Needed 300 times a year: the hollow member between a robot's elbow, whose shoulder is the datum, and its wrist, whose shoulder lies 448.5 mm further on. The elbow's skin is 95 mm round and its spigot is 85 mm in diameter and 24 mm long, with eight radial M4 threads at 12 mm and a slot for a 4 mm pin at 20 mm; the wrist's skin is 80 mm round and its spigot is 71 mm in diameter and 15.5 mm long, with eight M3 threads at 440.75 mm and a slot for a 3 mm pin at 437 mm, all threads from 22.5° and both pins at 0°. Rubber bands cover the countersunk screws, on a 92 mm seat up to 29 mm and a 77 mm seat from 432.5 mm; a 62 mm circuit board and its plugs fill the last 50 mm, cables run through, and bending reaches 240 N m at the elbow and 70 N m at the wrist.

Bending falls toward the wrist, so the tube tapers, from 92 mm behind the elbow collar to 77 mm before the wrist collar. Less metal far out also means less for the shoulder to lift.

It is turned from 6061-T6. The bore tapers too, from 84 to 70 mm at 350 mm, and runs straight from there, which leaves 4 mm round the circuit board. The wall is 4.4 mm where the outer taper begins and 3.5 mm where it ends. At the elbow's screw circle, counting the countersinks at their full width, 240 N m gives 240 000 / 15 000 mm³ = 16 MPa.

Under the band seats 3.5 mm remains for the M4 countersinks, which are 2.5 mm deep, and 3 mm for the M3 ones, which are 1.8 mm deep. The two pin holes are reamed in line, so that they set the wrist's zero to the elbow's.

The part in build123d (millimetres):

```python
"""Forearm tube."""

import math
from dataclasses import dataclass
from build123d import *

FOREARM = 677.5
WRIST_SIDE = 112
LEAD = 0.5  # lead-in chamfer
EASE = 0.3  # edge break
SEAM = 0.5  # between links that turn on each other
BAND = 1.5
SUNK = {3: 0.15, 4: 0.3, 5: 0.3, 8: 0.3}  # countersunk heads lie this far under the surface
POINT = 140
CLEARANCE = {2: 2.2, 3: 3.4, 4: 4.5, 5: 5.5, 6: 6.6, 8: 9, 12: 13}
PIN_IN = 4  # a tube's clocking pin stands this far inside the end of the spigot
PILOT_LENGTH = 5
BOSS_LENGTH = 7
BOSS_SEAT = 1.5
SHIM = 0.1  # diamond friction shim under the flexspline's boss: friction 0.4
POLE_GAP = 0.5
POLE_THICK = 1.5
BOARD_POST = 10
COLLAR_GAP = 0.5
BRAKE_SEAT = 1
BRAKE_FACE = BRAKE_SEAT - PILOT_LENGTH
CARRIER = 5
SPRING_ROOM = 1


@dataclass(frozen=True)
class Screws:
    m: int
    length: int
    count: int
    circle: float = 0
    start: float = 0


@dataclass(frozen=True)
class Size:
    name: str
    outer: float  # diameter of housing and output disc
    wall: float  # end wall
    web: float  # the link's wall that it is screwed to
    pilot: float
    mount: Screws
    mount_dowel: tuple  # diameter, length
    bearing: tuple  # crossed roller: bore, outside, width
    rows: int  # how many of them stand side by side
    pitch: float  # of ring nut and bearing flange
    nut: tuple  # outside, length, diameter of its notches
    flange: tuple  # thread, its length, length of the collar, diameter of its notches
    seal: tuple  # bore, outside, width
    shell: tuple  # bore, neck behind its flange, thickness of that flange
    pole: tuple  # the output encoder's ring: bore, outside
    gear: tuple  # ratio, outside, width
    gear_limits: tuple  # N m: mean load, repeated peak
    gear_screws: Screws
    gear_bore: float  # depth of their counterbores
    cup: float  # flexspline
    boss: tuple  # outside, bore
    boss_screws: Screws
    boss_dowel: tuple
    dowel_circle: float  # keeps that dowel's hole clear of the rear bearing's seat
    stator: tuple  # outside, bore, stack, end winding
    coils: int  # one on each tooth; the more there are, the lower their ends
    rotor: tuple | None  # where the magnets sit on a wheel: thickness of its rim with them, of its web and of its hub
    motor_base: float
    ball: tuple  # rotor bearings: name, bore, outside, width
    spring: tuple  # wave spring: bore, thickness
    key: tuple  # width, length, depth in the shaft
    clip: tuple  # DIN 471 in front of the wave generator: groove, thickness, width
    rear_clip: tuple  # and behind the rear bearing
    sleeve: tuple  # outside, bore: it passes the harness's plugs
    brake: tuple  # outside, length
    brake_screws: Screws
    post_circle: float
    board: float
    disc: float  # thickness
    hub: tuple  # the disc's pilot: diameter, height
    skirt: float  # how far the next link reaches over the disc
    radial: Screws
    pin: tuple  # clocks that link: diameter, length
    output: Screws | None
    leads: tuple  # for the motor leads: hole, width of the slot behind it, notch in the link's web
    wires: tuple  # diameters of a motor core and of a 48 V core
    plugs: tuple  # heights of the mated motor and 48 V connectors
    motor: tuple  # W, rated and peak N m, peak A
    holding: float  # the brake, N m: one and a half times what the loaded arm puts on the rotor, and under the gear's repeated peak when it slips
    torque: tuple  # rated and peak at the output, N m: the motor's through the gear, at 75 %
    speed: float
    grams: tuple  # flexspline, ring gear, wave generator, stator, rotor, main bearing, brake

    def __post_init__(self):
        shell_z = self.wall + POLE_GAP + POLE_THICK
        race_z = shell_z + self.nut[1]
        flange_z = race_z + self.rows * self.bearing[2]
        base_z = self.wall - BOSS_SEAT + BOSS_LENGTH
        stack_z = base_z + self.motor_base + 1 + self.stator[3]
        gear_z = stack_z + self.stator[2] + self.stator[3] - 1.5
        disc_z, brake_z = gear_z + self.gear[2], BRAKE_FACE - self.brake[1]
        self.__dict__.update(
            shell_z=shell_z, race_z=race_z, flange_z=flange_z, housing_end=flange_z + self.flange[1], flange_end=flange_z + self.flange[1] + COLLAR_GAP + self.flange[2],
            seat_z=self.wall - BOSS_SEAT - SHIM, base_z=base_z, motor_z=base_z + self.motor_base, stack_z=stack_z, gear_z=gear_z, wave_z=gear_z + 2, wave_end=disc_z - 2, disc_z=disc_z,
            front=disc_z + self.disc, mouth=disc_z + self.disc - self.skirt - SEAM, brake_z=brake_z, carrier_z=brake_z - CARRIER, board_z=brake_z - CARRIER - BOARD_POST,
            rollers=(self.bearing[0] + self.bearing[1]) / 2, head_circle=sum(self.pole) / 2, shaft=self.ball[1], slot_z=self.wall - 3.5,
            boss_screw_z=base_z + self.motor_base - 0.3 - self.boss_screws.length, spring_floor=disc_z + 1 + self.ball[3] + SPRING_ROOM)


MEDIUM = Size(
    "Medium", outer=105, wall=8, web=6, pilot=60, mount=Screws(4, 12, 12, 68, 15), mount_dowel=(4, 10),
    bearing=(80, 96, 8), rows=2, pitch=1, nut=(89, 6, 5), flange=(100, 9, 4, 4), seal=(86, 94, 4), shell=(72, 80, 8), pole=(75, 85),
    gear=(120, 95, 15), gear_limits=(200, 310), gear_screws=Screws(4, 30, 16, 85), gear_bore=5, cup=70, boss=(53, 29), boss_screws=Screws(5, 20, 8, 43), boss_dowel=(4, 14), dowel_circle=43,
    stator=(65, 47, 31, 2.5), coils=24, rotor=(4.5, 5, 2), motor_base=9, ball=("6804", 20, 32, 7), spring=(26, 0.4), key=(3, 8, 1.8), clip=(21, 1.2, 2.8), rear_clip=(19, 1.2, 2.6), sleeve=(15, 13),
    brake=(56, 15), brake_screws=Screws(3, 25, 4, 50), post_circle=35, board=74, disc=12, hub=(30, 3), skirt=15, radial=Screws(5, 12, 8, start=11.25), pin=(4, 8), output=Screws(5, 16, 8, 78, 33.75),
    leads=(6.5, 8, 10), wires=(2.5, 2.8), plugs=(8, 19), motor=(800, 1.7, 2.7, 23), holding=1.7, torque=(150, 240), speed=225, grams=(140, 335, 185, 360, 195, 110, 190))
SMALL = Size(
    "Small", outer=71, wall=6, web=5, pilot=44, mount=Screws(3, 10, 8, 52, 22.5), mount_dowel=(3, 8),
    bearing=(50, 66, 8), rows=1, pitch=1, nut=(59, 5, 4), flange=(68, 8, 4, 4), seal=(54, 61, 4), shell=(45.5, 50, 6), pole=(47.5, 56.5),
    gear=(100, 60, 12), gear_limits=(50, 70), gear_screws=Screws(3, 22, 8, 54), gear_bore=5, cup=43.5, boss=(35, 22), boss_screws=Screws(3, 20, 8, 29), boss_dowel=(2, 12), dowel_circle=30,
    stator=(38, 24, 22, 3), coils=12, rotor=None, motor_base=8.5, ball=("6802", 15, 24, 5), spring=(19, 0.25), key=(2, 6, 1.2), clip=(16.2, 1, 2.3), rear_clip=(14.3, 1, 2.2), sleeve=(11, 9),
    brake=(40, 12), brake_screws=Screws(3, 22, 4, 34), post_circle=30, board=62, disc=10, hub=(0, 0), skirt=9, radial=Screws(3, 8, 8, start=22.5), pin=(3, 6), output=None,
    leads=(3.5, 4, 8), wires=(1.2, 1.6), plugs=(18, 16), motor=(150, 0.38, 0.95, 7), holding=0.35, torque=(28, 70), speed=225, grams=(50, 110, 50, 120, 20, 80, 80))
FOREARM_D = 95
WRIST_D = 80
ELBOW_NECK = 105.5
FOREARM_SCREWS = Screws(4, 10, 8, start=22.5)
WRIST_SCREWS = Screws(3, 8, 8, start=22.5)
FOREARM_SPIGOT = (85, 73, 24)
WRIST_SPIGOT = (71, 60, 15.5)
STEP_R = 12  # the soft steps between collar and waist
FOREARM_WAIST = 92
WRIST_WAIST = 77
FOREARM_BAND = 29
WRIST_BAND = 25
WRIST_BARREL_END = -2.5
FOREARM_BORE = (84, 70)
FOREARM_TAPER_END = 350
WRIST_MOUTH = 51
WRIST_NECK = WRIST_SIDE - WRIST_MOUTH - SEAM - SMALL.skirt
FOREARM_TUBE = FOREARM - ELBOW_NECK - WRIST_NECK - SMALL.front + WRIST_BARREL_END


def half_section(points):
    """A face in the XZ plane through (diameter, z) points. A third number breaks that corner: a chamfer if positive, a radius if negative.
    A lone number between two points joins them by an arc of that radius."""
    corners = [(Vector(p[0] / 2, p[1]), p[2] if len(p) > 2 else 0, points[k - 1]) for k, p in enumerate(points) if isinstance(p, tuple)]
    edges, stops = [], []
    for k, (here, size, _) in enumerate(corners):
        back, on = (corners[k - 1][0] - here).normalized(), (corners[(k + 1) % len(corners)][0] - here).normalized()
        half = math.radians(back.get_angle(on)) / 2
        leg = size if size >= 0 else -size / math.tan(half)
        stops.append((here + back * leg, here + on * leg, here + (back + on).normalized() * -size * (1 / math.sin(half) - 1) if size < 0 else None))
    for k, (start, end, bulge) in enumerate(stops):
        last, radius = stops[k - 1][1], corners[k][2]
        if not isinstance(radius, tuple):
            chord = start - last
            sag = radius - math.copysign(math.sqrt(radius ** 2 - chord.length ** 2 / 4), radius)
            edges.append(Edge.make_three_point_arc(last, (last + start) / 2 + Vector(chord.Y, -chord.X).normalized() * sag, start))
        elif (start - last).length > 1e-6:
            edges.append(Edge.make_line(last, start))
        if corners[k][1]:
            edges.append(Edge.make_three_point_arc(start, bulge, end) if bulge else Edge.make_line(start, end))
    return Plane.XZ * Face(Wire(edges))


def step(d0, z0, d1, z1):
    return [(d0, z0, -STEP_R), (d1, z1, -STEP_R)]


def spun(section, place=Location()):
    return Solid.revolve(section, 360, Axis.Z).moved(place)


def at_angles(circle, angles, z, facing=Location()):
    return [Rot(0, 0, a) * Pos(circle / 2, 0, z) * facing for a in angles]


def round_about(screws, d, z):
    """Places that face outward from the diameter d."""
    return at_angles(d, [screws.start + 360 * k / screws.count for k in range(screws.count)], z, Rot(0, 90, 0))


@dataclass
class Holes:
    """Like holes; each place has its +Z out of the face."""
    places: list
    d: float
    depth: float
    blind: bool = False
    pitch: float = 0  # tapped
    ream: bool = False
    counterbore: tuple = ()  # diameter, depth
    countersink: float = 0
    notch: bool = False  # it breaks out at an edge, and is plunged with an end mill
    point: float = POINT

    @property
    def drill(self):
        return self.d - self.pitch if self.pitch else self.d - 0.2 * self.ream

    @property
    def drilled(self):
        return self.depth + (2.5 * self.pitch + 0.8 * self.ream) * self.blind

    def section(self):
        mouth = [(self.d, 0.5)]
        if self.counterbore:
            mouth = [(self.counterbore[0], 2), (self.counterbore[0], -self.counterbore[1]), (self.d, -self.counterbore[1])]
        if self.countersink:
            mouth = [(self.countersink + 1, 0.5), (self.d, (self.d - self.countersink) / 2)]
        floor = [(self.drill, -self.depth), (self.drill, -self.drilled)] if self.drilled > self.depth else []
        point = self.drill / 2 / math.tan(math.radians(self.point / 2)) * (self.blind and not self.notch)
        return half_section([(0, mouth[0][1]), *mouth, (self.d, -self.depth), *floor, (0, -self.drilled - point)])


def countersunk(places, m, depth):
    return Holes(places, CLEARANCE[m], depth, countersink=2.24 * m + 2 * SUNK[m])


def reamed(places, d, depth, blind=False, point=POINT):
    return Holes(places, d, depth, blind, ream=True, point=point)


def drill(patterns):
    """Cuts the holes from the part being built."""
    add([spun(holes.section(), place) for holes in patterns for place in holes.places], mode=Mode.SUBTRACT)


WRIST_BAND_END = 6.5  # the wide band covers the forearm's end and the barrel up to here, from the cartridge's mounting face


def socket_holes(screws, collar, spigot, z):
    recess = collar - 2 * BAND
    return countersunk(round_about(screws, recess, z), screws.m, (recess - spigot[0]) / 2 + 1)


def tube_pin(pin, collar, spigot, z):
    recess = collar - 2 * BAND
    return reamed(at_angles(recess, [0], z, Rot(0, 90, 0)), pin[0], (recess - spigot[0]) / 2 + 1)


FOREARM_PINS = [tube_pin(MEDIUM.pin, FOREARM_D, FOREARM_SPIGOT, FOREARM_SPIGOT[2] - PIN_IN), tube_pin(SMALL.pin, WRIST_D, WRIST_SPIGOT, FOREARM_TUBE - WRIST_SPIGOT[2] + PIN_IN)]


def forearm_tube_section():
    end, band = FOREARM_TUBE, FOREARM_TUBE + WRIST_BAND_END - WRIST_BARREL_END - WRIST_BAND
    (wide, _, wide_depth), (narrow, _, narrow_depth) = FOREARM_SPIGOT, WRIST_SPIGOT
    return half_section([
        (wide, 0, LEAD), (FOREARM_D - 2 * BAND, 0, EASE), (FOREARM_D - 2 * BAND, FOREARM_BAND), (FOREARM_D, FOREARM_BAND, EASE), *step(FOREARM_D, 37, FOREARM_WAIST, 46),
        *step(WRIST_WAIST, band - 23, WRIST_D, band - 13), (WRIST_D, band, EASE), (WRIST_D - 2 * BAND, band), (WRIST_D - 2 * BAND, end, EASE),
        (narrow, end, LEAD), (narrow, end - narrow_depth - 1), (FOREARM_BORE[1], end - narrow_depth - 2), (FOREARM_BORE[1], FOREARM_TAPER_END), (FOREARM_BORE[0], wide_depth + 2), (wide, wide_depth + 1)])


def forearm_tube_holes():
    return [socket_holes(FOREARM_SCREWS, FOREARM_D, FOREARM_SPIGOT, FOREARM_SPIGOT[2] / 2), socket_holes(WRIST_SCREWS, WRIST_D, WRIST_SPIGOT, FOREARM_TUBE - WRIST_SPIGOT[2] / 2), *FOREARM_PINS]


with BuildPart() as tube:
    revolve(forearm_tube_section(), axis=Axis.Z)
    drill(forearm_tube_holes())

result = tube.part
```
